The top of a tubular desk microphone needs closing. A tap on this part mutes the sound, and people will lift the whole product by it, about 7 N.

Take z = 0 at the tube's top end, z upward. The tube is 55 mm outside and 53 mm inside, and slides up from below after your part is on. A round circuit board, 43 mm across and 1.6 mm thick, is stuck flat under your part, and its upper copper senses the finger through up to 2.5 mm of plastic.

Inside the tube is a supporting rim of 24.6 mm radius that ends at z = 0. It has two barbs, at +y and −y, each 10 mm wide and reaching 25.4 mm radius, with flat undersides at z = −3. They are there to hold your part. No tools and no visible fixings. 300,000 a year, indoors.

Touch sensing rules out metal over the electrode, so this is an ABS moulding with a 2 mm top. The ceiling is flat out to 21.6 mm radius, just enough for the 21.5 mm board.

A shoulder sits on the tube's end, with a 0.3 mm bevel at the seam. Below it a skirt goes 6 mm down between rim and tube. Two windows in the skirt, 10.6 mm wide, drop over the barbs. Their lower edges are at z = −3.05, so there is only 0.05 mm of rattle.

The barbs overlap the skirt by about 0.6 mm. The skirt springs over them while the tube is off. Once the tube is up, it leaves the skirt 0.2 to 0.3 mm to move outward, less than the overlap, so lifting can't unsnap it.

The cap is 13 mm high with a 6 mm radius round the top edge. The mould parts at the shoulder, and two slides open the windows.

CAD program (CadQuery, mm):

```python
"""Cap. Its shoulder lies on the tube's end at z = 0."""

import cadquery as cq

BODY_R = 27.5
SHELL_T = 1
BORE_R = BODY_R - SHELL_T
INSIDE_R = BORE_R - 0.2
CAP_H, CAP_SEAM, END_R, WALL, SKIRT_H, SKIRT_R = 13, 0.3, 6, 2, 6, 24.8
RIM_H = 3
BARB_W = 10


def cap_window():
    # Takes a barb of the supporting rim
    height = RIM_H - 0.15
    return (
        cq.Workplane("XY", origin=(0, SKIRT_R - 2, -0.2 - height))
        .box(BARB_W + 0.6, BODY_R, height, centered=(True, False, False))
    )


ceiling = CAP_H - WALL
section = (
    cq.Sketch()
    .polygon([
        (0, ceiling), (SKIRT_R - 0.2, ceiling), (SKIRT_R, -SKIRT_H), (INSIDE_R - 0.1, -SKIRT_H),
        (INSIDE_R, 0), (BODY_R - CAP_SEAM, 0), (BODY_R, CAP_SEAM), (BODY_R - 0.15, CAP_H), (0, CAP_H),
        (0, ceiling),
    ])
    .vertices(cq.selectors.NearestToPointSelector((BODY_R, CAP_H, 0)))
    .fillet(END_R)
    .reset()
    .vertices(cq.selectors.NearestToPointSelector((SKIRT_R, ceiling, 0)))
    .fillet(3)
    .reset()
)

cap = (
    cq.Workplane("XZ")
    .placeSketch(section)
    .revolve(360, (0, 0, 0), (0, 1, 0))
    .cut(cap_window())
    .cut(cap_window().rotate((0, 0, 0), (0, 0, 1), 180))
)

result = cap
```
